Two mattress platforms lie side by side in a storage bed and must rise as one, yet come apart with a screwdriver or key; one joining piece a bed does this, 600 a year. The platforms' neighbouring tubes are 25 mm square with centres 81 mm apart and may sit up to 2 mm out of place either way, along or across. On the underside of each are two M6 nuts, 80 mm apart, whose rims stand 1.5 mm proud. When the bed is shut, a fixed pair of rails, 40 mm wide together, fills the space between the tubes up to the level of their tops, and the mattress lies 9 mm above that. Allow 300 N of up-and-down force between the platforms.

The fixed rails stand in the way of a flat strap, so the piece becomes a hat that is bolted under both tubes and passes over the rails. It is 2 mm mild steel, laser cut and bent four times, 120 wide.

Inside, the hat is 48 wide and clears the rails by 4 each side and 3 above. Its top ends 4 under the mattress. The walls stand 2 off the tubes, which leaves room for their scatter.

The force tries to rack the hat: 300 x 81 / 2 = 12 Nm at the screws. The two slots there leave 98.8 of the width, so the stress is 12 150 / 66 = 184 MPa, under the steel's 235.

Each foot has two slots 6.6 wide with 4 of travel, lengthwise in one foot and crosswise in the other. Together they take up error in both directions, and clamping fixes the result. Red powder coat shows the owner which part to undo.

CAD program (FreeCAD, mm):

```python
"""Coupler. A hat that bridges the fixed rails and makes both platforms rise as one; unscrewed, it lets them part. Its feet meet the nut rims at z = 0."""

import FreeCAD as App
import Part
from FreeCAD import Vector

HALF_W = 800
TUBE = 20
CROSS_L = HALF_W - 2 * TUBE
FRAME = 25
FRAME_GAP = 8  # from a platform's tube to the fixed rail beside it
FRAME_W = CROSS_L - 2 * FRAME_GAP - FRAME
FRAME_X = HALF_W / 2
COUPLER_L = 120
COUPLER_T = 2
COUPLER_FOOT = 28
COUPLER_PITCH = 80
COUPLER_NUT_RIM = 1.5
M6_CLEAR, ADJUST = 6.6, 4  # the slots let the fitter square the platforms

COUPLER_X = FRAME_X - FRAME_W / 2
COUPLER_WALL, COUPLER_RISE = COUPLER_X - (FRAME + ADJUST + COUPLER_T) / 2, COUPLER_NUT_RIM + FRAME + 3 + COUPLER_T / 2
COUPLER_BEND = 1.5 * COUPLER_T
COUPLER_SCREWS = [(x / 2, y) for y in (-COUPLER_X, COUPLER_X) for x in (-COUPLER_PITCH, COUPLER_PITCH)]

end = COUPLER_WALL + COUPLER_FOOT
inside = COUPLER_WALL - COUPLER_T / 2
outside = COUPLER_WALL + COUPLER_T / 2
top = COUPLER_RISE + COUPLER_T / 2
outline = [
    (-end, -COUPLER_T),
    (-inside, -COUPLER_T),
    (-inside, top - COUPLER_T),
    (inside, top - COUPLER_T),
    (inside, -COUPLER_T),
    (end, -COUPLER_T),
    (end, 0),
    (outside, 0),
    (outside, top),
    (-outside, top),
    (-outside, 0),
    (-end, 0),
]
points = [Vector(-COUPLER_L / 2, y, z) for y, z in outline]
coupler = Part.Face(Part.makePolygon(points + points[:1])).extrude(Vector(COUPLER_L, 0, 0))

# Outer faces of the bends, then inner ones.
for radius, levels in (
    (COUPLER_BEND + COUPLER_T / 2, (-COUPLER_T, top)),
    (COUPLER_BEND - COUPLER_T / 2, (0, top - COUPLER_T)),
):
    bends = [
        e
        for e in coupler.Edges
        if e.BoundBox.XLength > COUPLER_L - 0.1
        and abs(e.CenterOfMass.y) < outside + 0.1
        and any(abs(e.CenterOfMass.z - z) < 0.01 for z in levels)
    ]
    coupler = coupler.makeFillet(radius, bends)

a, r = ADJUST / 2, M6_CLEAR / 2
slot = Part.Face(
    Part.Wire(
        [
            Part.LineSegment(Vector(-a, -r, 0), Vector(a, -r, 0)).toShape(),
            Part.Arc(Vector(a, -r, 0), Vector(a + r, 0, 0), Vector(a, r, 0)).toShape(),
            Part.LineSegment(Vector(a, r, 0), Vector(-a, r, 0)).toShape(),
            Part.Arc(Vector(-a, r, 0), Vector(-a - r, 0, 0), Vector(-a, -r, 0)).toShape(),
        ]
    )
).extrude(Vector(0, 0, -COUPLER_T))

# Lengthwise in one foot and crosswise in the other.
for pair, angle in ((COUPLER_SCREWS[:2], 0), (COUPLER_SCREWS[2:], 90)):
    for x, y in pair:
        hole = slot.copy()
        hole.Placement = App.Placement(Vector(x, y, 0), App.Rotation(Vector(0, 0, 1), angle))
        coupler = coupler.cut(hole)

result = coupler
Part.show(result)
```
